In an eight-position evaporator, a rail on each side of a spill trough supports the trough's edge and holds the electrical connections of four heating stations; one design serves both sides, 200 a year. With x along the trough from the middle of its two rows of stations, so that it runs from −275 to 280, and y outward from its centre line, the trough's wall stands at y 149 and its flange reaches y 169, held by M4 screws at x = 0 and ±215, y 159, while two posts with M5 screws stand at x −222 and 268, y 176. Each station needs two sockets and a fuse holder with M13 threads and flanges up to 19 mm across, in groups centred at x = ±55 and ±165; the trough spans between the posts by its own stiffness and puts about 95 N on each rail.

Everything this rail holds lies in one plane, so it is a flat strip of 5052 aluminium, 510 × 48 × 3 mm, laser-cut and left bare.

Its inner edge is at y 151, 2 mm off the trough's wall, and its outer edge at y 199. The connectors sit in one line at y 186, where a 19 mm flange clears the trough's flange by 7.5 mm. A pitch of 32 mm leaves 13 mm between neighbouring flanges for fingers on the plugs. All twelve holes are 13.2 mm, because sockets and fuse holders share the M13 thread.

The trough's screws go into M4 threads cut in the rail itself: 3 mm holds four turns, and no nut has to be reached from below. The posts stand beside the trough's flange, so its weight crosses only a short piece of rail. Turned over, the same strip fits the other side.

CAD program (build123d, mm):

```python
"""Socket rail. Carries an edge of the station plate, and two sockets and a fuse for each of four stations; the front one is turned over"""

from build123d import *

CLEAR = {3: 3.4, 4: 4.5, 5: 5.5, 6: 6.6}
STATION_HALF = 149
STATION_FLANGE = 20
RAIL_X, RAIL_Y, RAIL_T = (-232, 278), (151, 199), 3  # socket rails; here and below, y from the middle between the rows
RAIL_SCREWS = [(x, STATION_HALF + STATION_FLANGE / 2) for x in (-215, 0, 215)]
RAIL_LEGS = [(-222, 176), (268, 176)]
RAIL_GROUPS, CONNECTOR_PITCH = [((k - 1.5) * 110, 186) for k in range(4)], 32
CONNECTOR_HOLE = 13.2


def shifted(centres, spots):
    return [(cx + x, cy + y) for cx, cy in centres for x, y in spots]


CORNER = 3


def circles(*rows):
    """Holes, as rows of a diameter and its centres."""
    with BuildSketch() as holes:
        for d, centres in rows:
            with Locations(*centres):
                Circle(d / 2)
    return holes.sketch


sockets = shifted(RAIL_GROUPS, [(side * CONNECTOR_PITCH, 0) for side in (-1, 0, 1)])
with BuildPart() as rail:
    with BuildSketch():
        with Locations((sum(RAIL_X) / 2, sum(RAIL_Y) / 2)):
            RectangleRounded(RAIL_X[1] - RAIL_X[0], RAIL_Y[1] - RAIL_Y[0], CORNER)
        add(circles((CONNECTOR_HOLE, sockets), (CLEAR[5], RAIL_LEGS), (4, RAIL_SCREWS)), mode=Mode.SUBTRACT)  # M4
    extrude(amount=RAIL_T)

result = rail.part
```
